These sheets build the 60 mm rotor core of an eight-pole servo motor, which peaks at 18 Nm. They slide onto a 26 mm shaft whose keyway, 4 mm wide and 1.7 deep, is the angular datum. Two rows of eight magnets, each magnet 17 mm wide, 3.5 thick and 30 long, are glued round the core with their undersides 22.5 mm from the axis; one row stands 3.75° to one side of the keyway and the other 3.75° to the other side. The field in this iron is nearly steady. Low inertia is welcome. 600,000 a year.

With a steady field, loss hardly matters, so I use 0.5 mm M400-50A, which needs fewer sheets than a thinner grade. A progressive die cuts the bore at one station and the outside at a later one, with pilots to keep them concentric, and drops a finished sheet at each stroke.

The eight flats are set 3.75° off the tang. Turned over, the same sheet gives the other row, so one die makes both. The outside is 50 mm, which leaves low ridges, about 1 mm high, between the flats. They place the magnets sideways while the glue sets.

The bore is 26.03 mm, an easy slide. The tang is 3.9 mm wide and 1.5 high. At 18 Nm it carries about 1,475 N over the whole stack, some 22 MPa on its flank.

Eight 5 mm holes lie under the pole centres. There the flux parts to either side and little runs round the core, so the holes save about 70 g at small magnetic cost.

CAD program (CadQuery, mm):

```python
"""Rotor lamination. Its poles stand half the stagger off its tang, so the second row is the same sheet turned over."""

import cadquery as cq

CORE_D = 26
TANG_W = 4
TANG_H = 1.5
TANG_PLAY = 0.1
POLES = 8
STAGGER = 7.5
ROTOR_SHEET = 0.5
ROTOR_D, MAGNET_SEAT, ROTOR_PLAY, ROTOR_R = 50, 22.5, 0.03, 0.25
LIGHTENING_D, LIGHTENING_CIRCLE = 5, 35.5
MAGNET_W = 17
MAGNET_T = 3.5

tang = (
    cq.Workplane("XY")
    .center(CORE_D / 2, 0)
    .rect(2 * TANG_H, TANG_W - TANG_PLAY)
    .extrude(ROTOR_SHEET)
    .edges("|Z")
    .fillet(ROTOR_R)
)

lamination = (
    cq.Workplane("XY")
    .circle(ROTOR_D / 2)
    .extrude(ROTOR_SHEET)
    .polarArray(MAGNET_SEAT + MAGNET_T / 2, STAGGER / 2, 360, POLES)
    .rect(MAGNET_T, MAGNET_W + 0.1)
    .cutThruAll()
    .edges("|Z")
    .fillet(ROTOR_R)
    .faces(">Z")
    .workplane(origin=(0, 0, 0))
    .hole(CORE_D + ROTOR_PLAY)
    .polarArray(LIGHTENING_CIRCLE / 2, STAGGER / 2, 360, POLES)
    .hole(LIGHTENING_D)
    .union(tang)
)

result = lamination
```
